A cable loom leaves a drone's arm tube through a slot in the crown and goes straight up into a speed controller. The slot's edge is thin metal and would cut the insulation, and spray could run into the tube. Both need stopping with one part.

Heights are from the tube's axis. The tube is 40 mm outside with a 1.5 mm wall. The slot has round ends and is 36 mm long by 24 mm wide, long way along the tube. The controller's flat underside sits at height 24 and covers the slot, by only 1 mm at the inboard end, where the housing round it leaves 3 mm of room. A connector of 22 x 10.4 mm must pass through after the part is in place. The arm vibrates whenever the rotor turns. The range is 0 to 40 °C outside, warmer under the controller. Yearly need: 1,800.

The same part has to line an edge and seal a face, which suits a soft press moulding. EPDM stands weather and the controller's warmth.

A foot fills the 36 x 24 mm slot and reaches down to height 14. That is the tube's inner face at the slot's sides, so the whole cut edge is covered. Its wall is 2 mm, which leaves an opening of 32 x 20 mm; the connector passes end on.

Above the tube, a rim stands 2.5 mm out all round. Its underside follows the 40 mm curve, so it lies flat on the tube. Its top is at height 25 when free. The controller presses it to 24, which squeezes the 5 mm over the crown by a fifth. Even at the inboard end it covers 3 mm of the rubber. That closes the joint and also holds the seal down, so it needs no glue.

CAD program (FreeCAD, mm):

```python
"""Loom seal. It lines the tube's slot, and the speed controller presses its rim on to the tube."""

import FreeCAD as App
import Part
from FreeCAD import Vector

MOTOR_U = 465  # rotor axis from the fold pivot
TUBE_D = 40
TUBE_END = MOTOR_U + 45
LOOM_SLOT_X, LOOM_SLOT = -133, (36, 24)  # the arm's plug passes through it
LOOM_SEAL_WALL, LOOM_SEAL_RIM, LOOM_SEAL_FOOT, LOOM_SEAL_SQUEEZE = 2, 2.5, 14, 1
HOUSING_POCKET = (-113, 82, 42, 40)  # middle, length, width, ceiling
ESC = (78, 39, 16)
ALONG_X = App.Rotation(Vector(0, 1, 0), 90)


def loom_slot(grown=0):
    length, width = [size + 2 * grown for size in LOOM_SLOT]
    r = width / 2
    left = LOOM_SLOT_X - length / 2 + r
    right = LOOM_SLOT_X + length / 2 - r
    edges = [
        Part.LineSegment(Vector(left, -r, 0), Vector(right, -r, 0)).toShape(),
        Part.Arc(Vector(right, -r, 0), Vector(right + r, 0, 0), Vector(right, r, 0)).toShape(),
        Part.LineSegment(Vector(right, r, 0), Vector(left, r, 0)).toShape(),
        Part.Arc(Vector(left, r, 0), Vector(left - r, 0, 0), Vector(left, -r, 0)).toShape(),
    ]
    return Part.Face(Part.Wire(edges))


ESC_UNDER = HOUSING_POCKET[3] - ESC[2]

seal = loom_slot(LOOM_SEAL_RIM).extrude(Vector(0, 0, ESC_UNDER + LOOM_SEAL_SQUEEZE))
tube = Part.makeCylinder(TUBE_D / 2, TUBE_END)
tube.Placement = App.Placement(Vector(-TUBE_END / 2, 0, 0), ALONG_X)
seal = seal.cut(tube)
foot = loom_slot().extrude(Vector(0, 0, ESC_UNDER - LOOM_SEAL_FOOT))
seal = seal.fuse(foot.translated(Vector(0, 0, LOOM_SEAL_FOOT))).removeSplitter()
seal = seal.cut(loom_slot(-LOOM_SEAL_WALL).extrude(Vector(0, 0, TUBE_D))).removeSplitter()

result = seal
Part.show(result)
```
